We need the upper half of a small folding quadcopter's body, 200,000 a year. It closes the body and keeps four arms on their pivots. Millimetres from the body's centre, heights from the ground, lens toward −y.

- Tub: rim at z 18, oval half axes 19 x 21.8; locating ribs rise 1.2 inside it at (±16.4, ±6.2). A shroud, radius 4.5 to 5.8, stands part of the way round each pivot up to the rim, and goes on in the dome.
- Pivot posts: radius 23.5 on the diagonals, top z 20.5, with 3.08 sockets down to z 17. Screws 1.4 x 7 rise from z 13.4.
- Arm hubs: radius 4.3, top z 20.35, turning 90°. An arm may be pushed up with 10 N, 15.2 from its pivot.
- Detent springs: on the tub, one on the inner side of each hub, 3.8 to 5.6 from the pivot, 2.2 wide at the rim, top z 20.35; their tips bend 0.6 toward the body's middle. Two motor leads come in beside each.
- Rotor discs, with the arms open: 42 across, centred at radius 38.7 on the diagonals; blades stay above z 26.4.
- Camera: top z 21.1, y −18.4 to −15.4; 5.3 barrel at z 18.
- USB mouth: tail, z 18.4.
- Flight board: top z 17.2; plugging in the battery pushes its tail up.
- WiFi board: its parts reach z 22.8.

The rotor discs reach to 17.7 mm from the centre, over the body's edge, so the crown must be low there. It rises to z 30 in the middle and has fallen to about z 26 where the blades pass.

Four caps, 10.2 mm across and 2 mm thick, cover the hubs with 0.15 mm to spare. A rib ties each one to the dome's side wall. Under each cap a 3.0 mm spigot fills the post's socket, so a push on an arm goes into both halves of the body. The screw reaches 3.4 mm into it, from z 17 to 20.4; the last 1.1 mm is its point, which leaves 2.3 mm of full thread.

Inside, a small block keeps the camera down, and two 1.5 mm posts back the flight board's tail against the battery plug.

ABS, injection moulded with 1.0 mm walls, 1.15 at nose and tail, and 1 degree of draft, about half that on the spigots, the posts and the block inside, then painted. The lens and USB openings are cut at the seam, so they need no side slides.

CAD program (CadQuery, mm):

```python
"""Dome."""

import math
import cadquery as cq

WALL, DRAFT = 1.0, 1.0
BODY_X, BODY_Y = 19.0, 21.8  # half axes of the oval at the seam
BOTTOM_Z, SEAM_Z, RIM_Z, CROWN_Z = 12.2, 18.0, 23.7, 30.0
CROWN = [(0.3, 0.95), (0.6, 0.76), (0.8, 0.52), (0.93, 0.26)]  # shares of the radius and of the rise
LENS_HOLE_D = 5.6
PIVOT_R, EARS = 23.5, (45, 135, 225, 315)
CAP_R, CAP_Z, CAP_TOP_Z = 5.1, 20.5, 22.5
CAP_RIB_W = 2.2
CAP_RIB_H = 0.9
CAP_RIB_END = -0.5
CAP_SLOT_X, CAP_SLOT = -1.8, (1.3, 0.6, 0.5)
SHROUD_R, SHROUD_IN_R, SHROUD_TOP_Z = 5.8, 4.5, 20.9
SHROUD_END, SHROUD_ROOT, BLEND_R = -40, -145, 2.0
POST_DRAFT = 0.55
SPIGOT_D = 3.0
SPIGOT_Z = 17.0
ARM_W = 5.8
PILOT_D = 1.1
HEAD_SEAT_H = 1.2
PIVOT_SCREW_L = 7
TIP_ROOM = 0.5
BOARD_Z, BOARD_T = 16.4, 0.8
BOARD_TOP_Z = BOARD_Z + BOARD_T
REAR_REST = (5.6, 17.8)
HOLD_DOWN_D = 1.5
CAMERA_W = 6.2
CAMERA_Y = -18.4
USB_IN = (6.9, 1.85)
USB_SHELL_T = 0.25
USB_OPENING = (8.2, 3.0)
USB_Z = BOARD_TOP_Z + USB_SHELL_T + USB_IN[1] / 2


def lean(height, angle=DRAFT):
    return height * math.tan(math.radians(angle))


def polar(radius, angle):
    return radius * math.cos(math.radians(angle)), radius * math.sin(math.radians(angle))


def ear_place(k):
    return cq.Location(cq.Vector(*polar(PIVOT_R, EARS[k])), cq.Vector(0, 0, 1), EARS[k])


def at_ears(part):
    """The part, drawn about the z axis, repeated at the four pivots."""
    return cq.Workplane(obj=cq.Compound.makeCompound([part.val().moved(ear_place(k)) for k in range(4)]))


def turned(points, start=0, end=360):
    """A ring or sector about z, from its section as (r, z) corners."""
    ring = cq.Workplane("XZ").polyline(points).close().revolve(end - start, (0, 0, 0), (0, 1, 0))
    return ring.rotate((0, 0, 0), (0, 0, 1), start)


def block(x0, x1, y0, y1, z0, z1, draft=0):
    """A box with these sides at z0, which narrows by the draft toward z1."""
    grow = 2 * lean(abs(z1 - z0), -draft) if draft < 0 else 0
    wide, narrow = (z1, z0) if draft < 0 else (z0, z1)
    plane = cq.Plane(((x0 + x1) / 2, (y0 + y1) / 2, wide), (1, 0, 0), (0, 0, math.copysign(1, narrow - wide)))
    return (
        cq.Workplane(plane)
        .rect(abs(x1 - x0) + grow, abs(y1 - y0) + grow)
        .extrude(abs(z1 - z0), taper=abs(draft))
    )


def post(d, z0, z1, draft=DRAFT):
    """A round post or core pin, d across at z0, which narrows by the draft toward z1."""
    return turned([(0, z0), (d / 2, z0), (d / 2 - lean(abs(z1 - z0), draft), z1), (0, z1)])


def oval(inset, z0, z1, draft=DRAFT):
    """The body's oval, inset at z0 and narrowing toward z1."""
    less = inset + lean(abs(z1 - z0), draft)
    return (
        cq.Workplane("XY", origin=(0, 0, z0))
        .ellipse(BODY_Y - inset, BODY_X - inset, rotation_angle=90)
        .workplane(offset=z1 - z0)
        .ellipse(BODY_Y - less, BODY_X - less, rotation_angle=90)
        .loft(ruled=True)
    )


def dome_line(inset):
    """Skirt and crown in the section across the body, lying inset within the outer skin."""
    r, rim = BODY_X - inset - lean(RIM_Z - SEAM_Z), RIM_Z - 0.3 * inset
    rise = CROWN_Z - inset - rim
    points = [(0, rim + rise), *[(r * a, rim + rise * b) for a, b in CROWN], (r, rim)]
    return (
        cq.Workplane("XZ")
        .spline(points, tangents=[(1, 0), (0.45, -1)])
        .lineTo(BODY_X - inset, SEAM_Z)
    )


def dome_shell():
    outer, inner = [
        dome_line(inset).lineTo(0, SEAM_Z).close().revolve(360, (0, 0, 0), (0, 1, 0))
        for inset in (0, WALL)
    ]
    stretch = cq.Matrix([[1, 0, 0, 0], [0, BODY_Y / BODY_X, 0, 0], [0, 0, 1, 0], [0, 0, 0, 1]])
    return cq.Workplane(obj=outer.cut(inner).solids().val().transformGeometry(stretch))


def shroud_blend(k, z):
    """The hollow blend between a shroud and the body's wall, from the seam to z."""
    reach = BLEND_R - 0.05
    wall = [
        cq.Vector(BODY_X * math.cos(t), BODY_Y * math.sin(t))
        for t in (math.radians(EARS[k] - 0.1 * n) for n in range(450))
    ]
    pivot = cq.Vector(*polar(PIVOT_R, EARS[k]))
    centres = [(p + cq.Vector(p.x / BODY_X**2, p.y / BODY_Y**2).normalized() * reach, p) for p in wall]
    centre, foot = min(centres, key=lambda c: abs((c[0] - pivot).Length - SHROUD_R - reach))
    root = [
        pivot + cq.Vector(*polar(r, EARS[k] + SHROUD_ROOT + turn))
        for r, turn in ((SHROUD_R + 0.3, 2), (SHROUD_IN_R + 0.4, 10))
    ]
    corners = [centre, foot + (foot - centre) * 0.3, *root, pivot + (centre - pivot).normalized() * (SHROUD_R - 0.6)]
    return (
        cq.Workplane("XY", origin=(0, 0, SEAM_Z))
        .polyline([(p.x, p.y) for p in corners])
        .close()
        .extrude(z - SEAM_Z)
        .cut(post(2 * BLEND_R, SEAM_Z, z, -DRAFT).translate(centre))
    )


def hub_room(z):
    """Room for a hub, and the window behind it for the detent and the leads, from z to the seam."""
    return post(2 * SHROUD_IN_R, z, SEAM_Z, -DRAFT).union(
        block(-6.2, -1, -ARM_W / 2, ARM_W / 2, z, SEAM_Z, -DRAFT)
    )


def seam_holes():
    """Openings for the lens and the charging socket, half in each shell."""
    lens = cq.Workplane("XZ", origin=(0, 2.5 - BODY_Y, SEAM_Z)).circle(LENS_HOLE_D / 2).extrude(4)
    socket = (
        cq.Workplane("XZ", origin=(0, BODY_Y + 1, USB_Z))
        .rect(*USB_OPENING)
        .extrude(3)
        .edges("|Y")
        .fillet(1)
    )
    return lens.union(socket)


cap = turned([(0, CAP_Z), (CAP_R, CAP_Z), (CAP_R - 0.05, CAP_TOP_Z - 0.25), (CAP_R - 0.3, CAP_TOP_Z), (0, CAP_TOP_Z)])
shroud = turned([(SHROUD_IN_R, SEAM_Z), (SHROUD_R, SEAM_Z), (SHROUD_R - lean(SHROUD_TOP_Z - SEAM_Z), SHROUD_TOP_Z),
                 (SHROUD_IN_R, SHROUD_TOP_Z)], SHROUD_ROOT, SHROUD_END)
dome = at_ears(cap).union(at_ears(shroud))
for k in range(4):
    dome = dome.union(shroud_blend(k, SHROUD_TOP_Z - 0.1))

ribs = (  # rib from the dome to the middle of each cap
    cq.Workplane("XY", origin=(0, 0, CAP_TOP_Z - 0.5))
    .polarArray(PIVOT_R + CAP_RIB_END - 2.2, EARS[0], 360, 4)
    .slot2D(4.4, CAP_RIB_W)
    .extrude(CAP_RIB_H + 0.5, taper=8)
)
slots = (
    cq.Workplane("XY", origin=(0, 0, CAP_TOP_Z + CAP_RIB_H))
    .polarArray(PIVOT_R + CAP_SLOT_X, EARS[0], 360, 4)
    .slot2D(*CAP_SLOT[:2])
    .extrude(-CAP_SLOT[2])
)
dome = dome.union(ribs).cut(slots)
dome = dome.cut(oval(WALL / 2, SEAM_Z - 1, RIM_Z)).union(dome_shell())

tip = SPIGOT_D / 2 - lean(CAP_Z - SPIGOT_Z, POST_DRAFT)
spigot = turned([(0, CAP_Z), (SPIGOT_D / 2, CAP_Z), (tip, SPIGOT_Z + 0.3), (tip - 0.3, SPIGOT_Z), (0, SPIGOT_Z)])
pilot = post(PILOT_D, SPIGOT_Z, BOTTOM_Z + HEAD_SEAT_H + PIVOT_SCREW_L + TIP_ROOM, 0)
dome = dome.cut(at_ears(hub_room(CAP_Z))).union(at_ears(spigot)).cut(at_ears(pilot))

dome = dome.cut(seam_holes())
dome = dome.union(
    block(-2, 2, CAMERA_Y + 0.9, CAMERA_Y + 1.9, RIM_Z + 2.75, SEAM_Z + CAMERA_W / 2 + 0.1, 0.5)
)  # keeps the camera down
rest = post(HOLD_DOWN_D, BOARD_TOP_Z, RIM_Z + 1.8, -0.55)
for x in (-REAR_REST[0], REAR_REST[0]):  # posts that back the board against the battery plug
    dome = dome.union(rest.translate((x, REAR_REST[1], 0)))

result = dome
```
